A toy quadcopter's propeller is driven from below through this shaft. Take the underside of the gear as zero, with heights upward.

- Gear: plastic, bore 2.02 mm, from 0 to 4.6 mm. It is pressed on from the shaft's upper end.
- Lower bush: bore 2 mm, from 5 to 8 mm, with a flange that faces the gear.
- Upper bush: bore 2 mm, from 19.9 to 22.9 mm.
- Propeller stem: plastic, bore 1.72 mm and 8.2 mm deep, from 22.9 mm. It is pressed on after the shaft has passed up through both bushes.
- Below the gear, 3 mm are free.

The shaft turns at up to 7,500 rpm and carries 5.8 mN m and 0.5 N of upward pull. The gear must not creep down it. Quantity: 400,000 a year.

Wire headed cold suits 400,000 a year and gives the shaft a collar without cutting one from thicker bar. Stainless steel 304 needs no plating in the bushes.

The head is 3.4 mm across and 1 mm high, and sits under the gear. When the propeller pulls upward, the head pushes the gear's hub against the lower bush's flange, so the pull doesn't rely on the gear's press fit.

Diameters step down toward the top, so everything assembles from one end. The gear's seat is 2.1 mm, 0.08 mm over its bore. The journal is ground to 1.97 mm, which leaves 0.03 mm in the bushes. The upper end is 1.8 mm, so it passes both bushes and is still 0.08 mm tight in the stem.

Both seats are knurled to carry torque into plastic. At the smaller one, 5.8 mN m on a 0.9 mm radius is 6.4 N. The whole shaft is 32.1 mm long.

The part in FreeCAD (millimetres):

```python
"""Rotor shaft. Heights here are above the floor that the craft stands on; the gear's underside, the brief's zero, is at GEAR_Z."""

import FreeCAD as App
import Part
from FreeCAD import Vector

SEAM = 32
NECK_TOP = 47.5
EAR_THICK = 1.6
EAR_Z = SEAM - EAR_THICK
GEAR_Z = 24.9
END_PLAY = 0.4
BUSH_PROUD = 0.3
BUSH_FLANGE = 0.5
SHAFT_SEAT = 2.1
SHAFT_JOURNAL = 1.97
SHAFT_END = 1.8
SHAFT_TOP = 56
SHAFT_HEAD, SHAFT_HEAD_HIGH = 3.4, 1
GEAR_HUB_TOP = EAR_Z - BUSH_FLANGE - END_PLAY
ADAPTER_Z = NECK_TOP + BUSH_PROUD


def shaft_profile(journal):
    """Head, seat of the gear, journal, and seat of the adapter; both seats are knurled, and drawn plain"""
    head, seat, end, foot = SHAFT_HEAD / 2, SHAFT_SEAT / 2, SHAFT_END / 2, GEAR_Z - SHAFT_HEAD_HIGH
    return [(0, foot), (head - 0.3, foot), (head, foot + 0.3), (head, GEAR_Z), (seat, GEAR_Z), (seat, GEAR_HUB_TOP - 0.5), (journal / 2, GEAR_HUB_TOP - 0.2),
            (journal / 2, ADAPTER_Z - 0.15), (end, ADAPTER_Z), (end, SHAFT_TOP - 0.4), (end - 0.25, SHAFT_TOP), (0, SHAFT_TOP)]


points = [Vector(x, 0, z) for x, z in shaft_profile(SHAFT_JOURNAL)]
profile = Part.Face(Part.makePolygon(points + points[:1]))
shaft = profile.revolve(Vector(0, 0, 0), Vector(0, 0, 1), 360)

result = shaft
Part.show(result)
```
